Behind each of a gear pump's two floating bearing blocks, a seal keeps outlet pressure apart from inlet pressure. That seal is wanted, 600 a year.
- It lies in a groove in the block's back, 3.2 wide and 2.6 deep. A plastic strip 1 thick lies on top of it, under a flat cover.
- The cover stands 0 to 0.28 off the block, and the seal must stay squeezed throughout.
- Groove's middle line, from the point midway between two journals 31.4 apart: straight towards each journal, round it at radius 13 on the outlet side for 275°, then straight out to the rim on the inlet side.
- The block's lobes are 36.5 across, in body bores of 36.56.
- Pressure difference 160 bar, at worst 205.
- Mineral oil, 5 to 60 °C.

What counts here is a squeeze that survives the block's movement. Under the strip the seal has 2.6 − 1 = 1.6 of height, or 1.88 with the cover at its farthest. A thickness of 2 would be squeezed by 0.4 to 0.12. That is too little for the ±0.15 that moulding commonly leaves on a thickness: a seal of 1.85 would lie 0.03 loose. So 2 is the thinnest allowed, and the seal is 2.1 ± 0.1 thick, which is squeezed by 0.12 at least and 0.6 at most. The order names the ±0.1, as it is closer than the common tolerance.

Rubber keeps its volume, so it needs somewhere to go. The 2.2 wide band has a section of 4.5 mm² in a room of 3.2 × 1.6 = 5.1 mm². At the thickest, 2.2, it has 4.7 mm² and still fits. The spare width also lets outlet oil reach the band's side and press it against the far wall.

The edges on the groove's floor are rounded by 0.6, which leaves a land 1 wide to take the squeeze. The other face is flat. Sheet cutting can't make that rounded bead, so the seal is pressed from oil-resistant NBR in a simple two-plate mould.

Both loops are one piece, with no joint to leak between the journals. The ends follow the 36.5 rim, 0.03 from the body's bore. The halves mirror each other, so the same seal serves both ends of the pump.

CAD program (FreeCAD, mm):

```python
"""Pressure seal."""

import FreeCAD as App
import Part
from FreeCAD import Vector
from math import cos, radians, sin, sqrt

MODULE = 2.5
TEETH = 12
SHIFT = 0.3
GEAR_CENTRES = 31.4
GEAR_D = MODULE * (TEETH + 2 + 2 * SHIFT)
LOAD_SEAL_R, LOAD_SEAL_W, LOAD_SEAL_T, LOAD_SEAL_EDGE_R, LOAD_SEAL_END = 13, 2.2, 2.1, 0.6, 185  # the thickness is held to 0.1 either way
GEAR_AXES = [Vector(0, s * GEAR_CENTRES / 2, 0) for s in (1, -1)]


def polar(r, angle, side=0):
    """The point r out from the upper gear's axis along angle, and side to the left of that ray."""
    a = radians(angle)
    return GEAR_AXES[0] + Vector(r * cos(a) - side * sin(a), r * sin(a) + side * cos(a), 0)


def line(a, b):
    return Part.LineSegment(a, b).toShape()


def arc(a, b, c):
    return Part.Arc(a, b, c).toShape()


def figure_eight():
    # the waist between the gears lies clear of the seal
    upper, lower = [Part.makeCylinder(GEAR_D / 2, LOAD_SEAL_T + 2, c - Vector(0, 0, 1)) for c in GEAR_AXES]
    return upper.fuse(lower)


def figure_three(width, thickness):
    """The band that fences outlet pressure in behind a bush block: round both journals, and out to the rim."""
    h = width / 2
    r, rim, end = LOAD_SEAL_R, GEAR_D / 2, LOAD_SEAL_END
    middle = (end - 90) / 2
    corner = sqrt((r + h) ** 2 - h ** 2)  # where the side of a leg meets the outside of the ring
    d = h * sqrt(0.5)

    outline = Part.Wire([
        line(Vector(h, 0, 0), polar(corner, -90, h)),
        arc(polar(corner, -90, h), polar(r + h, middle), polar(corner, end, -h)),
        line(polar(corner, end, -h), polar(rim, end, -h)),
        arc(polar(rim, end, -h), polar(rim + h, end), polar(rim, end, h)),
        line(polar(rim, end, h), polar(r, end, h)),
        arc(polar(r, end, h), polar(r - d, end, d), polar(r - h, end)),
        arc(polar(r - h, end), polar(r - h, middle), polar(r - h, -90)),
        arc(polar(r - h, -90), polar(r - d, -90, -d), polar(r, -90, -h)),
        line(polar(r, -90, -h), Vector(-h, 0, 0)),
        line(Vector(-h, 0, 0), Vector(h, 0, 0)),
    ])
    half = Part.Face(outline).extrude(Vector(0, 0, thickness))
    return half.fuse(half.mirror(Vector(0, 0, 0), Vector(0, 1, 0))).removeSplitter()


seal = figure_three(LOAD_SEAL_W, LOAD_SEAL_T)
floor_edges = [e for e in seal.Edges if e.CenterOfMass.z < 0.01]
seal = seal.makeFillet(LOAD_SEAL_EDGE_R, floor_edges)  # the bead that seals on the groove's floor
seal = seal.common(figure_eight()).removeSplitter()

result = seal
Part.show(result)
```
